This piece is the fixed core of a flat drone motor whose outside turns. It carries the windings and the bearings. Heights are from the mounting face.

- Mount: a flat disc, 53 mm across and 2.7 mm thick, with four 4.5 mm holes on a 36 mm circle. M4 screws reach 7.3 mm past it. In the middle is a 20 mm recess.
- Bearings: two 6901 (12 x 24 x 6 mm), 4 mm apart, between 0 and 16 mm.
- Winding: bore 50.06 mm, from 3.5 to 15 mm.
- The rotor's underside turns at 17.6 mm. Its 15 mm boss reaches down to the bearings.
- Thrust 60 N, either toward or away from the mount, since half the motors hang inverted.
- Torque 2.6 N m at peak.
- Volume: 800 a year. Every gram counts eight times.

Bearings and winding must share one axis, so this is a turned piece, in 6061-T6.

The 24 mm bearing bore is open at the mounting face and ends at 16 mm in a 1 mm lip with a 21 mm opening. Bearings go in from below. The lip stops the upper outer ring and the mount closes off the lower one, so thrust is held both ways without a retaining ring. The rotor's 15 mm boss passes the lip, and 0.6 mm stays free under the rotor.

A 53 x 3.5 mm flange sets the winding's height. Above it a 50 mm seat leaves 0.03 mm a side for adhesive. Peak torque shears that joint with 2.6 / 0.025 = 104 N over about 780 mm², or 0.13 MPa.

Four M4 threads run through 9 mm of metal, more than the screws' 7.3 mm. Four 8.5 mm holes between them take out about 5.5 g. The neck round the bearings keeps a 2 mm wall.

The model, in OpenSCAD:

```openscad
// Motor base. The bearings go in from below, against the lip; the mount shuts them in.

$fn = 96;

SADDLE_D = 53;
MOTOR_PCD = 36;
BASE_STEP = 3.5;
BASE_SEAT_D = 50;
BASE_SEAT_TOP = 9;
BASE_NECK_D = 28;
BASE_H = 17;
BEARING_D = 24;
BEARING_W = 6;
BEARING_GAP = 4;
STACK_TOP = 2 * BEARING_W + BEARING_GAP;
eps = 0.01;

module on_circle(d, count = 4, start = 45) {
    for (k = [0 : count - 1])
        rotate([0, 0, start + k * 360 / count])
            translate([d / 2, 0, 0])
                children();
}

// A hole that goes up from z = 0.
module hole(d, depth) {
    translate([0, 0, -eps])
        cylinder(d = d, h = depth + 2 * eps);
}

seat = BEARING_D / 2;

difference() {
    // A profile of [radius, height], revolved about Z.
    rotate_extrude()
        polygon([
            [seat + 0.3, 0],
            [SADDLE_D / 2, 0],
            [SADDLE_D / 2, BASE_STEP],
            [BASE_SEAT_D / 2, BASE_STEP],
            [BASE_SEAT_D / 2, BASE_SEAT_TOP - 0.5],
            [BASE_SEAT_D / 2 - 0.5, BASE_SEAT_TOP],
            [BASE_NECK_D / 2, BASE_SEAT_TOP],
            [BASE_NECK_D / 2, BASE_H],
            [10.5, BASE_H],
            [10.5, STACK_TOP],
            [seat, STACK_TOP],
            [seat, 0.3]
        ]);

    on_circle(MOTOR_PCD) hole(4, BASE_SEAT_TOP);
    on_circle(MOTOR_PCD + 2.5, 4, 0) hole(8.5, BASE_SEAT_TOP);  // to save weight; the mount covers their lower ends
}
```
